- Sinks an emergency stop button into the side of a vehicle, so that passing racks can't catch it.
- Datum: centre of the opening, on the inner face of the side sheet.
- Side sheet: 1.5 steel, painted orange, with an opening 54 wide and 50 high, corner radius 3.
- Button: standard 22 type for a 22.3 hole. The red head is 40 across and stands 24 above its mounting face; it must not stick out of the side, yet a palm must reach it.
- Its contact block goes on from behind.
- A ledge inside the shell runs 31 above the centre.
- Struck hard by hand.
- 200 a year.

The head stands 24 mm high. With the cup's floor 23 mm behind the sheet's inner face, plus 1.5 mm of sheet, it ends half a millimetre below the outer surface: protected, but still within reach of a palm.

The cup is cut by laser from 1.5 mm DC01, the same thickness as the side, so the two weld evenly. Four sides are folded up from one blank, with an inside radius of 1.5 mm. A drawn cup would need a die, which 200 a year don't repay.

Inside it measures 54 x 50 mm and lines up with the opening. That leaves 5 to 7 mm round the head. The sides stop 3 mm short of each corner, so the folds don't collide and the corners stay open. The upper wall ends 26.5 mm above the centre, clear of the ledge. It is painted together with the shell. That alone would leave orange behind the red head, where ISO 13850 asks for yellow, so the inside of the cup then gets a yellow top coat before the button goes in. For this coat the side is masked round the opening and the button's hole is plugged, so that the paint doesn't build up in it.

CAD program (FreeCAD, mm):

```python
"""Stop cup. The origin is the centre of the floor's front face, 23 behind the brief's datum; z points out of the vehicle, y up."""

import FreeCAD as App
import Part
from FreeCAD import Vector

SHELL_T = 1.5
STOP_W = 54
STOP_H = 50
STOP_RECESS = 23
STOP_HOLE_D = 22.3  # IEC 60947-5-1 panel hole
Z = Vector(0, 0, 1)


def rounded(wide, long, bottom, radius):
    """A block from bottom up to the rim, with its two lower edges along y rounded."""
    block = Part.makeBox(wide, long, STOP_RECESS - bottom, Vector(-wide / 2, -long / 2, bottom))
    edges = [e for e in block.Edges
             if abs(e.CenterOfMass.z - bottom) < 0.01 and abs(e.CenterOfMass.y) < 0.01]
    return block.makeFillet(radius, edges)


def folded(wide, long, t, radius):
    """A channel of sheet that is bent square along both sides of its floor, wide between its walls."""
    return rounded(wide + 2 * t, long, -t, radius + t).cut(rounded(wide, long, 0, radius))


# Finish: orange together with the shell, then a yellow top coat inside the cup
sides = folded(STOP_W, STOP_H - 4 * SHELL_T, SHELL_T, SHELL_T)
ends = folded(STOP_H, STOP_W - 4 * SHELL_T, SHELL_T, SHELL_T).rotated(Vector(), Z, 90)
cup = sides.fuse(ends).removeSplitter()
cup = cup.cut(Part.makeCylinder(STOP_HOLE_D / 2, 3 * SHELL_T, Vector(0, 0, -2 * SHELL_T)))

result = cup
Part.show(result)
```
